- Locks the air-intake door of an industrial PC, by hand, and stays on the door when released.
- Distances in mm along its axis from the door's front face, positive towards the user. The door is 1.21 thick.
- Nut: M3 in the case, threaded from -1.5 to -3.9.
- Sleeve in the door: 3.8 hole in its floor, then a 5.6 bore from 0.8 to its rim at 5.8. The tightened screw bears on this rim.
- Spring round the screw, 5.2 outside, 0.4 wire, standing on the sleeve's floor. It lifts the released screw by 3.5, and the tip must then lie within the door.
- Aluminium knob: 10 bore up to a shoulder at 9.3, then an 8.5 opening to its top at 11.3. It must turn the screw without slipping.
- A screwdriver must be able to free a stuck screw.
- Hand torque about 0.3 N m. Wiped with alcohol; 200 a year.

Turned from 303 stainless bar, which cuts cleanly and needs no coating that would fill an M3 thread or wear off it. The slot is milled afterwards.

- **Tip at -4.2 mm:** tight, it passes right through the nut. Lifted by 3.5 mm it stands at -0.7 mm, 0.8 mm clear of the nut and inside the door's sheet.
- **Shank, 3 mm:** it has 0.4 mm of play all round in the sleeve's floor, so it can find a nut that is slightly off. The thread is 6.2 mm long, and the tip is chamfered.
- **Collar, 3.5 mm long:** its underside stops on the sleeve's rim and takes the spring. It measures 10.04 mm over its knurl, which bites into the knob's 10 mm bore.
- **Head, 8.2 mm:** it fills the knob's opening and stands 0.2 mm proud. Its slot is 1.2 mm wide and 1.5 mm deep.
- **Strength:** 0.3 N m gives about 0.3 / (0.2 x 0.003) = 500 N, or 500 / 5.03 = 99 MPa in the thread.

The model, in CadQuery:

```python
"""Thumbscrew. M3; its collar stops on the ferrule, and its knurl bites into the knob: drawn as a plain oversize"""

import cadquery as cq

M3 = 3
TIGHT, CHAMFER = 0.04, 0.3  # press fits, on the diameter; edges of turned pieces
KNOB_D = 12.5
KNOB_H = 11.3
KNOB_BORE = 10
HEAD_D = 8.2
HEAD_SLOT = 1.2
FERRULE_H = 5.8
SCREW_TIP = -4.2
COLLAR_TOP = 9.3
HEAD_TOP, HEAD_SLOT_DEEP = KNOB_H + 0.2, 1.5

collar, head, top = (KNOB_BORE + TIGHT) / 2, HEAD_D / 2, HEAD_TOP

screw = (
    cq.Workplane("XZ")
    .polyline([
        (0, SCREW_TIP),
        (M3 / 2 - 0.4, SCREW_TIP),
        (M3 / 2, SCREW_TIP + 0.4),
        (M3 / 2, FERRULE_H),
        (collar, FERRULE_H),
        (collar, COLLAR_TOP - CHAMFER),
        (collar - CHAMFER, COLLAR_TOP),
        (head, COLLAR_TOP),
        (head, top - CHAMFER),
        (head - CHAMFER, top),
        (0, top),
    ])
    .close()
    .revolve(360, (0, 0, 0), (0, 1, 0))
)

slot = (
    cq.Workplane("XY", origin=(0, 0, top))
    .rect(KNOB_D, HEAD_SLOT)
    .extrude(-HEAD_SLOT_DEEP)
)

result = screw.cut(slot)
```
